This housing carries a planetary gear motor's output shaft 100 mm above the base, holds its oil through dust and hosing, and takes the hoist hook (29 kg); 2,500 a year. Forward from its rear joint face sit a 125.9 mm ring gear (4-51 mm) with two 8 x 20 mm round keys at 63 mm radius, two 72 mm bearings (73-90 and 110-127 mm), a 56 mm seal (128-136 mm) changed from the front, and M10 foot bolts at -13 and 117 mm, 160 mm apart, tightened from above; an adapter closes the joint with four M10 studs (45°) on 165 mm and two M6 screws (0°) on 150 mm, and a 55 x 50 mm plate goes on top. The front bearing presses with 6,546 N and each key with 950 N, all warms by 50 K, and M12 plugs fill, level and drain the oil in place.

Bearings, seal and ring gear need one common axis above the feet, so feet, lifting lug and oil room are one iron sand casting. In aluminium, the 72 mm bearing seat would grow 72 x 50 x 0.000011 = 0.04 mm more than the bearing at 50 K, and the outer ring could creep.

Both bearings share one bore with a shoulder in front. The ring gear slides into a 126 mm bore up to a second shoulder. Each round key presses on its half-groove with 950 / (20 x 4) = 12 MPa.

The barrel tapers by 2 degrees so that the pattern draws, and its wall is about 7 mm at the thinnest. The drafted heels are milled to flat seats 14 mm above the base for the rear bolts. The level hole's lower edge is 38.7 mm below the axis, so the bearings, 36 mm in radius, stay above the standing oil. The lug is a 14 mm round bow with 22 mm inside for the hook.

The model, in build123d:

```python
"""Housing. Z runs backward along the shaft's axis from the front wall, with the rear joint face at Z = 114; Y is up, with the base at Y = -100."""

from math import cos, radians, sin, tan
from build123d import *

AXIS_HEIGHT = 100
SAND_STOCK = 2.5
CIRCLIPS = {14: (13.4, 1, 2.1), 16: (15.2, 1, 2.2), 34: (32.3, 1.5, 3.8),  # DIN 471: groove, thickness, band
            47: (49.5, 1.75, -4.4), 72: (75, 2.5, -6.4)}  # DIN 472
CLIP_PLAY = 0.1
STUD_CIRCLE = 165
NOSE_Z, NOSE_D = -22, 92
BARREL_D, BARREL_DRAFT, PAD_W, PAD_TOP = 152, 2, 70, 78  # at the parting
WEB_Z, PARTING_Z, JOINT_Z, JOINT_D = 106, 112, 114, 188
BOSS_W, BOSS_DRAFT, BOSSES = 24, 3.5, {45: 60, 135: 60, 0: 79, 180: 79}  # angle: front end
FOOT_IN, FOOT_OUT, FOOT_T, FOOT_DRAFT, TOE_Z, LEG_Z, HEEL_Z = 54, 94, 16, 1.2, -16, 8, 140
FOOT_HOLE, FOOT_ACROSS, FOOT_HOLE_Z = 12, 160, (-3, 127)
HEEL_T = 14
HEEL_SEAT_Z = 115
LUG_Z, LUG_Y, LUG_R, LUG_D = 83, 88, 18, 14
PLUG_D = 12
PLUG_R = 57
PLUG_ANGLES = (90, 215, 270)
PLUG_SEAT_D, PLUG_SEAT_Z = 22, 1.6  # the spot face clears the hexagon's corners
FRONT_WALL, HUB_END_Z = 10, 47
STUD_TAP = 19
ADAPTER_TAP = 15
PLATE_W = 55
PLATE_L = 50
PLATE_Z = 29.5
RIVET_D = 2
RIVET_HOLE_DEPTH = 5
SCREW_CIRCLE = 150
OUTPUT_SEAL = (35, 56, 8)  # DIN 3760
OUTPUT_BEARING, OUTPUT_BEARING_Z = (35, 72, 17), (-13, 24)  # 6207
HUB_Z = OUTPUT_BEARING_Z[1] + OUTPUT_BEARING[2]
BORE_CLIP_Z = HUB_Z + 0.2
RING_D = 126
RING_W = 47
RING_Z = 63
RING_KEY_D = 8
RING_KEY_L = 20
RING_KEY_Z = RING_Z + RING_W - RING_KEY_L
DOWN = (Align.CENTER, Align.CENTER, Align.MAX)


def polar(radius, angle):
    return radius * cos(radians(angle)), radius * sin(radians(angle))


def around(radius, count, start=0):
    return [polar(radius, start + k * 360 / count) for k in range(count)]


def corners(width, length):
    return [(x * width / 2, y * length / 2) for x in (-1, 1) for y in (-1, 1)]


STUDS, ADAPTER_SCREWS = around(STUD_CIRCLE / 2, 4, 45), around(SCREW_CIRCLE / 2, 2)
RING_KEYS = around(RING_D / 2, 2, 90)
PLUGS = [polar(PLUG_R, angle) for angle in PLUG_ANGLES]
FOOT_HOLES = [(side * FOOT_ACROSS / 2, z) for side in (-1, 1) for z in FOOT_HOLE_Z]
PLATE_RIVETS = corners(PLATE_W - 8, PLATE_L - 8)
PAD_FACE = Plane((0, PAD_TOP - (PARTING_Z - PLATE_Z) * tan(radians(BARREL_DRAFT)), PLATE_Z), (1, 0, 0), (0, *polar(1, -BARREL_DRAFT)))


def outline(points, plane=Plane.XZ):
    """A sketch through points (u, v) or (u, v, corner radius)."""
    with BuildSketch(plane) as sketch:
        with BuildLine():
            Polyline([p[:2] for p in points], close=True)
        make_face()
        for u, v, radius in (p for p in points if len(p) == 3):
            fillet(sketch.vertices().sort_by_distance((u, v, 0))[0], radius)
    return sketch.sketch


def turned(profile, mode=Mode.ADD):
    """Revolves what lies between the axis and a profile of (r, z)."""
    revolve(outline([(0, profile[0][1]), *profile, (0, profile[-1][1])]), Axis.Z, mode=mode)


def drafted(sketch, length, angle, mode=Mode.ADD):
    """Extrudes a sketch with its sides leaning in."""
    solids = []
    for face in sketch.faces():
        base = Plane(face.center(), z_dir=face.normal_at() * length)
        prism = Solid.extrude(face, face.normal_at() * length)
        solids.append(prism.draft(prism.faces().filter_by(base, reverse=True), base, angle))
    add(solids, mode=mode)


def rounded(width, length, radius, *places):
    with BuildSketch(*places) as sketch:
        RectangleRounded(width, length, radius) if radius else Rectangle(width, length)
    return sketch.sketch


def holes(places, diameter, depth, face):
    """Holes that go into a face."""
    with Locations(face), Locations(*places):
        Cylinder(diameter / 2, depth, align=DOWN, mode=Mode.SUBTRACT)


def facing_back(z):
    return Plane.XY.offset(z)


def facing_front(z):
    return Plane((0, 0, z), (-1, 0, 0), (0, 0, -1))


def circlip_groove(size, z):
    groove, thickness, band = CIRCLIPS[size]
    with BuildSketch(Plane.XZ) as section:
        with Locations((groove / 2 + band / 2, z)):
            Rectangle(abs(band), thickness + CLIP_PLAY, align=(Align.CENTER, Align.MIN))
    revolve(section.sketch, Axis.Z, mode=Mode.SUBTRACT)


HOUSING_BORE = [(OUTPUT_SEAL[1] / 2, NOSE_Z - SAND_STOCK - 1), (OUTPUT_SEAL[1] / 2, OUTPUT_BEARING_Z[0] - 1),
                (32, OUTPUT_BEARING_Z[0] - 1), (32, OUTPUT_BEARING_Z[0]), (OUTPUT_BEARING[1] / 2, OUTPUT_BEARING_Z[0]),
                (OUTPUT_BEARING[1] / 2, HUB_END_Z - 0.5), (OUTPUT_BEARING[1] / 2 + 0.5, HUB_END_Z), (47, HUB_END_Z), (47, HUB_END_Z + SAND_STOCK + 1)]
RING_SEAT = [(RING_D / 2, RING_Z), (RING_D / 2, JOINT_Z - 0.5), (RING_D / 2 + 0.5, JOINT_Z)]
OIL_ROOM = [(OUTPUT_SEAL[1] / 2 - SAND_STOCK, NOSE_Z - SAND_STOCK), (OUTPUT_SEAL[1] / 2 - SAND_STOCK, OUTPUT_BEARING_Z[0] + 2),
            (OUTPUT_BEARING[1] / 2 - SAND_STOCK, OUTPUT_BEARING_Z[0] + 2, 2), (OUTPUT_BEARING[1] / 2 - SAND_STOCK, HUB_END_Z + SAND_STOCK),
            (44, HUB_END_Z + SAND_STOCK, 2), (46, FRONT_WALL, 3), (65.5, FRONT_WALL, 3), (66.5, RING_Z - 8, 3), (57, RING_Z - 8, 2),
            (57, RING_Z + SAND_STOCK), (RING_D / 2 - SAND_STOCK, RING_Z + SAND_STOCK, 2),
            (RING_D / 2 - SAND_STOCK, JOINT_Z + SAND_STOCK)]


def housing_foot():
    """One foot with its slanted leg and the web up to the flange, drafted both ways from the parting."""
    top, sole = FOOT_T - AXIS_HEIGHT, -AXIS_HEIGHT - 2 * SAND_STOCK
    section = outline([(FOOT_IN, sole), (FOOT_OUT, sole), (FOOT_OUT, top), (FOOT_IN, top)], facing_back(PARTING_Z))
    leg = [(29, -62), (FOOT_IN - 0.5, top - 6, 10), (FOOT_IN + 0.5, top - 14), (82, top - 14), (82, top - 0.3), (70, top + 0.6, 12),
           (55, -57, 9), (60, -40), (45, -45)]
    web = [(40, -60), (FOOT_IN + 7, top - 3), (FOOT_OUT - 0.5, top - 3), (81, -46, 30), (87, -26), (70, -20)]
    cove = [(top - 4, WEB_Z - 18), (top - 0.8, WEB_Z - 18), (top + 0.3, WEB_Z, 14), (0, WEB_Z), (0, PARTING_Z), (top - 4, PARTING_Z)]
    with BuildPart() as foot:
        drafted(outline(web, facing_back(PARTING_Z)), -25, BARREL_DRAFT)
        extrude(outline(cove, Plane.YZ), FOOT_OUT, both=True, mode=Mode.INTERSECT)
        for end, draft in ((TOE_Z, FOOT_DRAFT), (HEEL_Z, BARREL_DRAFT)):
            with BuildPart() as half:
                drafted(section, end - PARTING_Z, draft)
                fillet(half.edges().sort_by_distance((FOOT_OUT, (top + sole) / 2, end))[0], 12)
                fillet([e for e in half.faces().sort_by(Axis.Y)[-1].edges() if abs(e.center().Z - PARTING_Z) > 1], 2.5)
        drafted(outline(leg, facing_back(PARTING_Z)), LEG_Z - PARTING_Z, FOOT_DRAFT)
        with BuildPart() as boss:  # for the lower stud
            drafted(rounded(32, 36, 11, Pos(52.5, -55, PARTING_Z)), -38, BOSS_DRAFT)
            fillet(boss.faces().sort_by(Axis.Z)[0].edges(), 7.5)
    return foot.part


def housing_blank():
    """The casting's outside, before its oil room is cored."""
    rim, foot = JOINT_D / 2, housing_foot()
    with BuildPart() as blank:
        # barrel, with the pad for the rating plate
        with BuildSketch(facing_front(PARTING_Z), mode=Mode.PRIVATE) as barrel:
            Circle(BARREL_D / 2)
            Rectangle(PAD_W, PAD_TOP, align=(Align.CENTER, Align.MIN))
            fillet(barrel.vertices().group_by(Axis.Y)[-2], 3)
            fillet(barrel.vertices().group_by(Axis.Y)[-1], 8.5)
        drafted(barrel.sketch, PARTING_Z, BARREL_DRAFT)
        fillet(blank.faces().sort_by(Axis.Z)[0].edges(), 4)
        # nose
        turned([(NOSE_D / 2 - 4, NOSE_Z - SAND_STOCK, 11), (NOSE_D / 2 - 1, 1)])
        fillet(blank.edges(Select.NEW), 2.5)
        # lifting lug
        with BuildLine(Plane.YZ) as arch:
            Line((PAD_TOP - 6, LUG_Z - LUG_R), (LUG_Y, LUG_Z - LUG_R))
            CenterArc((LUG_Y, LUG_Z), LUG_R, -90, 180)
            Line((LUG_Y, LUG_Z + LUG_R), (PAD_TOP - 6, LUG_Z + LUG_R))
        with BuildSketch(Plane((0, PAD_TOP - 6, LUG_Z - LUG_R), z_dir=(0, 1, 0))):
            Circle(LUG_D / 2)
        sweep(path=arch.line)
        fillet(blank.edges(Select.NEW), 3)
        # screw bosses
        for angle, end in BOSSES.items():
            with BuildPart() as boss:
                drafted(rounded(28, BOSS_W, 9, Rot(Z=angle) * Pos(rim - 14.6, 0, PARTING_Z)), end - PARTING_Z, BOSS_DRAFT)
                fillet(boss.faces().sort_by(Axis.Z)[0].edges(), 4)
            fillet(blank.edges(Select.NEW).filter_by_position(Axis.Z, 0, PARTING_Z - 1), 2.5)
        add([foot, foot.mirror(Plane.YZ)])
        # flange
        turned([(BARREL_D / 2 - 2, WEB_Z - 16), (BARREL_D / 2 + 0.5, WEB_Z, 9), (rim - 0.2, WEB_Z, 1.5), (rim, PARTING_Z), (rim - 0.2, JOINT_Z + SAND_STOCK)])
        # blends inside the legs and under the lower bosses
        for x, y, z in ((34, -67, 60), (62, -70, 85)):
            fillet([blank.edges().sort_by_distance((side * x, y, z))[0] for side in (-1, 1)], 2.5)
    return blank.part


blank = housing_blank()
with BuildPart() as housing:
    add(blank)
    turned(OIL_ROOM, Mode.SUBTRACT)
    turned([*RING_SEAT, (JOINT_D / 2 + 2, JOINT_Z), (JOINT_D / 2 + 2, HEEL_Z)], Mode.SUBTRACT)
    turned(HOUSING_BORE, Mode.SUBTRACT)
    turned([(OUTPUT_SEAL[1] / 2 + 0.6, NOSE_Z), (OUTPUT_SEAL[1] / 2, NOSE_Z + 1)], Mode.SUBTRACT)
    circlip_groove(OUTPUT_BEARING[1], BORE_CLIP_Z)
    split(bisect_by=facing_back(NOSE_Z))
    split(bisect_by=Plane.ZX.offset(-AXIS_HEIGHT))
    with Locations((0, HEEL_T - AXIS_HEIGHT, HEEL_SEAT_Z)):
        Box(2 * FOOT_OUT, FOOT_T, HEEL_Z, align=(Align.CENTER, Align.MIN, Align.MIN), mode=Mode.SUBTRACT)
    holes(RING_KEYS, RING_KEY_D, JOINT_Z - RING_KEY_Z, facing_back(JOINT_Z))
    holes(FOOT_HOLES, FOOT_HOLE, FOOT_T + 1, Plane.XZ.offset(AXIS_HEIGHT))
    holes(STUDS, 10, STUD_TAP, facing_back(JOINT_Z))
    holes(ADAPTER_SCREWS, 6, ADAPTER_TAP, facing_back(JOINT_Z))
    holes(PLUGS, PLUG_D, FRONT_WALL + 3, facing_back(FRONT_WALL + 3))
    holes(PLUGS, PLUG_SEAT_D, 3, facing_back(PLUG_SEAT_Z))
    holes(PLATE_RIVETS, RIVET_D, RIVET_HOLE_DEPTH, PAD_FACE)

result = housing.part
```
